The foot is the sliding base of a measuring machine's driven leg; with x from the guide's centre line, y along the travel and z from the table's surface (mm), two air pads lift it with up to 2,700 N each at x = 0, y = −330 and 380, each through an M12 × 1 stud with an 11 mm hole for its air fitting 26 mm further inboard. Four side-pad brackets hang from its underside at z = −30 on M8 screws at x = ±95, y = −330 ± 25 and 380 ± 25, each pushed outward with up to 1,590 N at z = −100, and the leg stands on it at z = 150 with M10 bolts at x = ±58, y = −90 and 270, and 8 mm pins at (−58, −60) and (58, 240). The sole also carries the belt's drive arm below it on M8 screws at x = 93 and 119, y = −100, and on top, with M5 screws, the sensors' slide at x = −91, y = 45 and 75, and two blocks for the leg's cover at x = −7 and 33, y = −376 and 433. Bellows frames are screwed to its ends with M5 at x = −99 and 61, z = −23, and two M5 standoffs for a cover panel stand at x = −72, y = −165 and 230, z = 22. The sensors hang past its edge at x = −102, y = −20 to 100, cables and hoses rise past x = 82, y = −80 to 110, and the pads' hoses need holes through sole and ribs. At z = 0 to 4 only a slot from x = −145 to 105 is open, and 60 are needed a year.

The loads are light, but any bending changes the pads' air gaps, so the foot is made deep. It is a 14 mm sole with two long ribs at x = ±58, directly under the leg's bolts and pins, that rise to z = 150. A lift pad bends it by 2,700 N × 240 mm = 648 N·m at the nearest leg bolts, which stresses the ribs by less than 3 MPa.

The side pads push their brackets apart and would bow the sole. A cross rib 50 mm high stands beside each pair to resist this; its ends taper, so that it passes the slot.

Ribs on a plate suit sand casting in A356, and 60 a year pays for a pattern. The ribs narrow from 31 to 24 mm so that they draw from the sand. The sole is faced first, and the leg's seat and the ends are machined from it. Its 14 mm gives the M12 studs more than one diameter of thread.

The part in CadQuery (millimetres):

```python
"""Foot."""

import math
import cadquery as cq

WAY_TOP = -64
BELLOWS_X = (-141, 103)
PAD_T = 18
PORT_X = 26
LIFT_PAD_T = 32  # carries 1900 N, and grounds at 3900
CARRIER = (20, 34)
FITTING_HOLE = 11
STUD_D = 12
FOOT_Y, FOOT_HALF, FOOT_PADS_Y = (-390, 447), 130, (-330, 380)
FOOT_Z = tuple(WAY_TOP + LIFT_PAD_T - PAD_T + z for z in CARRIER)
RIB_X, RIB_ROOT, RIB_CREST, RIB_HOLES_Y, RIB_HOLE_Z, HOSE_DROP = 58, 15.5, 12, (-150, 100, 200), 40, (92, 80)
RIB_Y, CROSS_RIB_Y, CROSS_RIB_H = (-345, 405), 50, 50
FLANK_SCREW = (95, 25)
DOWEL_L = 20
DOWEL_TIGHT = 7.98
LEG_DOWEL_Y = 150
LEG_Y = 90
LEG_Z = 150
LEG_BOLT_Y = 180
LEG_SOLE = 194
ARM_Y = -100
ARM_SCREWS_X = (93, 119)
FRAME_SCREW = 80
BLOCK_GRIP = 8.5
WALL = 3
DRAFT = 2
LEG_COVER_Y = (-391, 448)
LEG_COVER_X = (-122, 147)
LEG_SEAM = -105
TOE_X = 13
PANEL_SCREWS = [(-165, 22), (230, 22)]
Y_SENSOR_Y = 60
SLIDE_SCREW = (-91, 15)
SENSOR_NOTCH = (-102, -20, 100)
PITCH = {5: 0.8, 10: 1.5}
CLEAR = {5: 5.5, 8: 9}


def tan(degrees):
    return math.tan(math.radians(degrees))


def holes(face, places, d, depth):
    """Plain holes, from a workplane down."""
    return face.pushPoints(places).circle(d / 2).extrude(-depth)


def tapped(face, places, d, depth):
    """Blind threads into a face, with the tap drill two pitches deeper."""
    drill = holes(face, places, round(d - PITCH[d] + 0.01, 1), depth + 2 * PITCH[d])
    return holes(face, places, d, depth).union(drill)


def blind(d, depth):
    """A plain hole into a face, with the drill's point."""
    profile = [(0, 0), (d / 2, 0), (d / 2, -depth), (0, -depth - 0.3 * d)]
    return cq.Workplane("XZ").polyline(profile).close().revolve(360, (0, 0, 0), (0, 1, 0))


def rectangle(x0, x1, y0, y1, z, radius):
    center = cq.Location(((x0 + x1) / 2, (y0 + y1) / 2, z))
    return cq.Sketch().rect(x1 - x0, y1 - y0).vertices().fillet(radius).moved(center)


def sole_outline(z):
    """The sole's outline, which narrows upward by the draft."""
    (y0, y1), (notch_x, notch_y0, notch_y1) = FOOT_Y, SENSOR_NOTCH
    g = (z - FOOT_Z[0]) * tan(DRAFT)
    half, low, high = FOOT_HALF - g, y0 - 2 + g, y1 + 2 - g
    sole = [(-half, low), (half, low), (half, -80 - g), (82 - g, -80 - g), (82 - g, 110 + g), (half, 110 + g), (half, high), (-half, high),
            (-half, notch_y1 + g), (notch_x + g, notch_y1 + g), (notch_x + g, notch_y0 - g), (-half, notch_y0 - g)]
    return cq.Sketch().polygon(sole + sole[:1]).vertices().fillet(10).moved(cq.Location((0, 0, z)))


def cross_rib():
    """Keeps the flank pads' preload from bending the sole."""
    rib = cq.Workplane("XY").placeSketch(
        rectangle(-108, 108, -11, 11, 0, 6), rectangle(-80, 80, -9, 9, CROSS_RIB_H, 6)
    ).loft(ruled=True)
    root = cq.selectors.BoxSelector((-110, -13, -0.5), (110, 13, 0.5), boundingbox=True)
    return cq.Workplane("XY").rect(230, 36).extrude(-1).union(rib).edges(root).fillet(4)


def foot_casting():
    """A sole with two ribs along it and one across beside each pair of flank brackets. All narrow upward, so that the pattern leaves the sand sole first."""
    foot = cq.Workplane("XY").placeSketch(*[sole_outline(z) for z in FOOT_Z]).loft(ruled=True)
    for x in (-RIB_X, RIB_X):
        rib = cq.Workplane("XY").placeSketch(
            rectangle(x - RIB_ROOT, x + RIB_ROOT, *RIB_Y, FOOT_Z[1], 10),
            rectangle(x - RIB_CREST, x + RIB_CREST, LEG_Y - LEG_SOLE, LEG_Y + LEG_SOLE, LEG_Z + 3, 10),
        ).loft(ruled=True)
        foot = foot.union(rib)
    roots = cq.selectors.BoxSelector(
        (-78, RIB_Y[0] - 5, FOOT_Z[1] - 0.5), (78, RIB_Y[1] + 5, FOOT_Z[1] + 0.5), boundingbox=True
    )
    foot = foot.edges(roots).fillet(5)
    for i, y in zip((1, -1), FOOT_PADS_Y):
        foot = foot.union(cross_rib().translate((0, y + i * CROSS_RIB_Y, FOOT_Z[1])))
    return foot


t = FOOT_Z[1] - FOOT_Z[0]
sole_top = cq.Workplane("XY", origin=(0, 0, FOOT_Z[1]))
leg_face = cq.Workplane("XY", origin=(0, LEG_Y, LEG_Z))

studs = [(0, y) for y in FOOT_PADS_Y]
fittings = [(0, y + i * PORT_X) for i, y in zip((1, -1), FOOT_PADS_Y)]
flank_holes = [(i * FLANK_SCREW[0], y + j * FLANK_SCREW[1]) for y in FOOT_PADS_Y for i in (-1, 1) for j in (-1, 1)]
arm_holes = [(x, ARM_Y) for x in ARM_SCREWS_X]
slide_holes = [(SLIDE_SCREW[0], Y_SENSOR_Y + i * SLIDE_SCREW[1]) for i in (-1, 1)]
drops = [(i * HOSE_DROP[0], y + j * HOSE_DROP[1]) for i in (-1, 1) for j, y in zip((1, -1), FOOT_PADS_Y)]
block_holes = []
for i, y in zip((-1, 1), LEG_COVER_Y):
    cover_block = cq.Location(
        (TOE_X, y - i * (WALL + (TOE_X - LEG_SEAM) * tan(DRAFT)), 0), (0, 0, 1), 90 - 90 * i - i * DRAFT
    )
    block_holes += [(cover_block * cq.Location((j * 20, -8, 0))).toTuple()[0] for j in (-1, 1)]

foot = foot_casting().intersect(
    cq.Workplane("XY").box(400, FOOT_Y[1] - FOOT_Y[0], LEG_Z - FOOT_Z[0], centered=False).translate((-200, FOOT_Y[0], FOOT_Z[0]))
)
foot = (
    foot.cut(holes(sole_top, studs, STUD_D, t))
    .cut(holes(sole_top, fittings, FITTING_HOLE, t))
    .cut(holes(sole_top, flank_holes + arm_holes, CLEAR[8], t))
    .cut(holes(sole_top, block_holes, CLEAR[5], t))
    # the heads lie sunk over the lift pads
    .cut(holes(cq.Workplane("XY", origin=(0, 0, FOOT_Z[1] - BLOCK_GRIP)), block_holes, 9.5, t - BLOCK_GRIP))
    .cut(holes(sole_top, slide_holes, 5, t))
)
for i in (-1, 1):
    foot = foot.cut(blind(DOWEL_TIGHT, DOWEL_L / 2).translate((i * RIB_X, LEG_Y + i * LEG_DOWEL_Y, LEG_Z)))
foot = (
    foot.cut(holes(sole_top, drops, 22, t))
    .cut(holes(cq.Workplane("YZ", origin=(80, 0, RIB_HOLE_Z)), [(y, 0) for y in RIB_HOLES_Y], 25, 160))
    .cut(tapped(leg_face, [(i * RIB_X, j * LEG_BOLT_Y) for i in (-1, 1) for j in (-1, 1)], 10, 22))
)
for i, y in zip((-1, 1), FOOT_Y):
    end_frame = cq.Workplane(cq.Plane((sum(BELLOWS_X) / 2, y, sum(FOOT_Z) / 2), (i, 0, 0), (0, i, 0)))
    foot = foot.cut(tapped(end_frame, [(-FRAME_SCREW, 0), (FRAME_SCREW, 0)], 5, 12))

seat_face = cq.Workplane(cq.Plane((LEG_COVER_X[0] + WALL + 47, 0, 0), (0, -1, 0), (-1, 0, 0)))
seats = [(-y, z) for y, z in PANEL_SCREWS]
foot = foot.cut(holes(seat_face, seats, 14, -5)).cut(tapped(seat_face, seats, 5, 10))

result = foot
```
